Between samples, our pH robot lowers each electrode and its stirrer into a rinsing place, where jets wash off soil. Design the screen that catches the spray.

Datum is the floor of its seat, a round recess 46.4 mm across and 10 mm deep, open to a gutter below. A 10 mm nozzle stands inside, 14 mm off the centre, up to 30 mm above the datum, with jets at 25 mm. A 12 mm electrode and a 13 mm paddle come down 10.5 mm to either side of the centre, almost to the datum. They lean 5° along the line that joins them.

The next seat is 68 mm away. The raised probes pass 73 mm above the datum on their way across. Water and soil must drain at once, and the user lifts the screen out to clean it. There are six in a robot: 120 a year.

Spray has to stay in while soil falls out, so this is a cup with no floor. Anything at the bottom would hold grit around the electrodes.

It is turned from white acrylic rod: the outside first, then the inside in soft jaws bored to the taper. At 120 a year a mould wouldn't pay.

The foot is 46 mm across and straight for 10 mm, so it stands in its seat with 0.4 mm of play and lifts out by hand. Above that it widens to 58 mm, which gives the leaning probes more room towards the top and still leaves 10 mm to the next cup. The wall is 1.6 mm. The 42.8 mm bore clears the nozzle by 21.4 − 19 = 2.4 mm.

At 58 mm high, the rim stands 33 mm above the jets and 15 mm below the passing probes.

The part in FreeCAD (millimetres):

```python
"""Rinse cup. It has no floor: it catches the spray, and the soil runs out into the gutter. It lifts out of its seat."""

import FreeCAD as App
import Part
from FreeCAD import Vector

DECK_Z = 236
CUP_RIM = 58
CUP_H = 69
TRAY_BASE = 3
TROUGH_BASE = 5
TROUGH_H = 19
RINSE_WALL = 1.6
RINSE_FOOT = 46
RINSE_SEAT = 10
RINSE_Z = DECK_Z + TROUGH_BASE + TROUGH_H - RINSE_SEAT
LEAD_IN = 0.4


def turned(*outline):
    """The half section of a round piece, as (radius, z)."""
    points = [Vector(r, 0, z) for r, z in outline]
    return Part.Face(Part.makePolygon(points + points[:1]))


RINSE_H = DECK_Z + TRAY_BASE + CUP_H - RINSE_Z
RINSE_OUTSIDE = [(RINSE_FOOT / 2 - LEAD_IN, 0), (RINSE_FOOT / 2, LEAD_IN), (RINSE_FOOT / 2, RINSE_SEAT), (CUP_RIM / 2, RINSE_H - 2), (CUP_RIM / 2, RINSE_H)]
RINSE_INSIDE = [(CUP_RIM / 2 - RINSE_WALL, RINSE_H), (RINSE_FOOT / 2 - RINSE_WALL, RINSE_SEAT), (RINSE_FOOT / 2 - RINSE_WALL, 0)]

cup = turned(*RINSE_OUTSIDE, *RINSE_INSIDE).revolve(Vector(0, 0, 0), Vector(0, 0, 1), 360)

result = cup
Part.show(result)
```
